Fixed body of an air-driven slide with 25.4 mm stroke; 1,200 a year, indoors. Datum: the seating plane of the cylinder's shoulder, on its axis.

- Machine: mounting face 25.4 mm below the axis; four 1/4 in cap screws, 9.5 and 44.5 mm behind, ±23.8 mm across. The machine's bracket leaves the underside open below the setting screw.
- Four flanged sleeves for two shafts at ±40.5 mm: 19.05 mm outside, 25.4 long, flange 22.2 × 1.6.
- Cylinder, 28.6 mm across, enters from the rear. Nose: 16 mm, 12.7 long, 5/8-18 nut 7.9 thick, tightened to 25 N m. A 3 mm dowel stands 3.8 mm out at radius 11, 13° off straight down, to the left as seen from the front.
- Already on the cylinder: an elbow 13.5 mm behind, 13° off upright. A setting screw there faces down.
- Switch on top, 18 mm wide, 35 to 70 mm behind.
- Bumpers, 34.9 mm across, bear on the rear face round the shafts.
- Room: 21 mm ahead, 79 mm behind.
- Load: 147 N down, 113 mm ahead.

The sleeves should stand well apart, because the load hangs out in front. A length of 76.2 mm puts their centres 50.8 mm apart, and the front pair then carries 147 × 165/50.8 = 477 N.

I mill it from 6061-T6 bar and anodise it. Both sleeve bores run straight through and are reamed with the nose hole in one set-up. The cavity's floor is faced in that set-up too: the shoulder seats on it, so shafts and cylinder stay parallel. Shallow recesses sink the flanges flush.

The cylinder lies in a 38.1 mm cavity. The wall in front is 4.8 mm thick, so that wall and nut together use the nose's 12.7 mm. A 41.3 mm pocket gives a socket room round the nut.

A 28.6 mm slot, open to the rear, lets the elbow slide in with the cylinder and leaves the switch in reach. A round window below it reaches the setting screw. The mounting holes pass the cavity with 1.4 mm of metal.

The part in FreeCAD (millimetres):

```python
"""Block. x runs forward from the rear face, z up from the mounting face; the brief's datum is at x = 65.09, y = 0, z = 25.4."""

import math

import FreeCAD as App
import Part
from FreeCAD import Vector

IN = 25.4
EDGE = 0.4  # edge break
LEAD = 0.5  # lead-in of bores
DRILL_SLOPE = math.tan(math.radians(59))  # of a 118 degree point
BLOCK_L, BLOCK_W, BLOCK_H = 3 * IN, 4.25 * IN, 2 * IN
AXIS_Z = BLOCK_H / 2
SHAFT_PITCH = 3.1875 * IN
CAVITY_D, CAVITY_L = 1.5 * IN, 2.5625 * IN
NUT_POCKET_D, NUT_POCKET_L = 1.625 * IN, 0.25 * IN  # depth
NOSE_HOLE_D = 16
CLOCK_PIN_R = 11
CLOCK_HOLE_D = 3.4
SLOT_W, WINDOW_X = 1.125 * IN, 1.9375 * IN
MOUNT_PITCH = (1.375 * IN, 1.875 * IN)
MOUNT_D, MOUNT_CBORE_D, MOUNT_CBORE_L = 17 / 64 * IN, 13 / 32 * IN, 6.75  # for 1/4 in socket head cap screws
SEAT_D = 0.75 * IN
FLANGE_T = 1.6
RECESS_D = 22.6
CLOCK = 13  # degrees: the elbow stands this far from upright, toward +y; the dowel stands opposite, toward -y
X = Vector(1, 0, 0)

block = Part.makeBox(BLOCK_L, BLOCK_W, BLOCK_H, Vector(0, -BLOCK_W / 2, 0))
block = block.makeChamfer(EDGE, [e for e in block.Edges if abs(e.CenterOfMass.z - AXIS_Z) < 0.01])

# slot for elbow and switch; window for the setting screw
r = SLOT_W / 2
p1 = Vector(-r, -r, AXIS_Z)
p2 = Vector(WINDOW_X, -r, AXIS_Z)
p3 = Vector(WINDOW_X, r, AXIS_Z)
p4 = Vector(-r, r, AXIS_Z)
slot = Part.Wire([
    Part.LineSegment(p1, p2).toShape(),
    Part.Arc(p2, Vector(WINDOW_X + r, 0, AXIS_Z), p3).toShape(),
    Part.LineSegment(p3, p4).toShape(),
    Part.LineSegment(p4, p1).toShape(),
])
block = block.cut(Part.Face(slot).extrude(Vector(0, 0, BLOCK_H - AXIS_Z)))
block = block.cut(Part.makeCylinder(r, AXIS_Z, Vector(WINDOW_X, 0, 0)))
for i in (-1, 1):
    for j in (-1, 1):
        x = BLOCK_L / 2 + i * MOUNT_PITCH[0] / 2
        y = j * MOUNT_PITCH[1] / 2
        block = block.cut(Part.makeCylinder(MOUNT_D / 2, BLOCK_H, Vector(x, y, 0)))
        block = block.cut(Part.makeCylinder(MOUNT_CBORE_D / 2, MOUNT_CBORE_L, Vector(x, y, BLOCK_H - MOUNT_CBORE_L)))
block = block.makeChamfer(EDGE, [
    e for e in block.Edges
    if abs(e.CenterOfMass.z) < 0.01 or abs(e.CenterOfMass.z - BLOCK_H) < 0.01
])

# the cylinder's cavity, the wall that carries its nose, and the nut's pocket
clock_angle = math.radians(-90 - CLOCK)
clock_y = CLOCK_PIN_R * math.cos(clock_angle)
clock_z = AXIS_Z + CLOCK_PIN_R * math.sin(clock_angle)
tools = [
    Part.makeCylinder(CAVITY_D / 2, CAVITY_L, Vector(0, 0, AXIS_Z), X),
    Part.makeCone(CAVITY_D / 2 + EDGE, CAVITY_D / 2, EDGE, Vector(0, 0, AXIS_Z), X),
    Part.makeCylinder(NOSE_HOLE_D / 2, BLOCK_L, Vector(0, 0, AXIS_Z), X),
    Part.makeCone(NOSE_HOLE_D / 2 + LEAD, NOSE_HOLE_D / 2, LEAD / DRILL_SLOPE, Vector(CAVITY_L, 0, AXIS_Z), X),
    Part.makeCylinder(NUT_POCKET_D / 2, NUT_POCKET_L, Vector(BLOCK_L - NUT_POCKET_L, 0, AXIS_Z), X),
    Part.makeCone(NUT_POCKET_D / 2, NUT_POCKET_D / 2 + EDGE, EDGE, Vector(BLOCK_L - EDGE, 0, AXIS_Z), X),
    Part.makeCylinder(CLOCK_HOLE_D / 2, BLOCK_L - CAVITY_L, Vector(CAVITY_L, clock_y, clock_z), X),
]
for tool in tools:
    block = block.cut(tool)

# sleeve seats, in line through the block, with a recess for each flange
for y in (-SHAFT_PITCH / 2, SHAFT_PITCH / 2):
    tools = [
        Part.makeCylinder(SEAT_D / 2, BLOCK_L, Vector(0, y, AXIS_Z), X),
        Part.makeCylinder(RECESS_D / 2, FLANGE_T, Vector(0, y, AXIS_Z), X),
        Part.makeCone(SEAT_D / 2 + LEAD, SEAT_D / 2, LEAD, Vector(FLANGE_T, y, AXIS_Z), X),
        Part.makeCylinder(RECESS_D / 2, FLANGE_T, Vector(BLOCK_L - FLANGE_T, y, AXIS_Z), X),
        Part.makeCone(SEAT_D / 2, SEAT_D / 2 + LEAD, LEAD, Vector(BLOCK_L - FLANGE_T - LEAD, y, AXIS_Z), X),
    ]
    for tool in tools:
        block = block.cut(tool)

result = block
Part.show(result)
```
